- Carries the rating and warnings of a blue 400 A cable connector; must stand out in poor light.
- Surface: a smooth plastic cylinder, Ø43.5.
- Free length of that cylinder: 28 mm, between a raised collar and a cross hole that must stay open.
- Readable from most sides, whichever way the connector lies.
- Handled in gloves and dragged over floors, in rain.
- One per connector, 20,000 a year.

Yellow on blue stands out, and a wrap can be read from nearly any side. I use self-adhesive PVC film, 0.1 mm thick: it bends to the 21.8 mm radius easily and gives a glove little edge to catch.

The strip is 15.5 mm wide, which fits the 28 mm of free cylinder with room to keep off both the collar and the hole. It covers 350° of the round, a strip of about 133 mm. The 10° left open is a gap of nearly 4 mm, so the ends never overlap, even when it is wrapped a little askew. A plain strip is cut with a steel-rule die.

CAD program (FreeCAD, mm):

```python
"""Label."""

import FreeCAD as App
import Part
from FreeCAD import Vector

NOSE_D = 43.5
LABEL_W = 15.5
LABEL_T = 0.1
LABEL_WRAP = 350
GLUE = 0.02

r = NOSE_D / 2 + GLUE
profile = Part.Face(Part.makePolygon([
    Vector(r, 0, 0),
    Vector(r + LABEL_T, 0, 0),
    Vector(r + LABEL_T, 0, LABEL_W),
    Vector(r, 0, LABEL_W),
    Vector(r, 0, 0),
]))
label = profile.revolve(Vector(0, 0, 0), Vector(0, 0, 1), LABEL_WRAP)

result = label
Part.show(result)
```
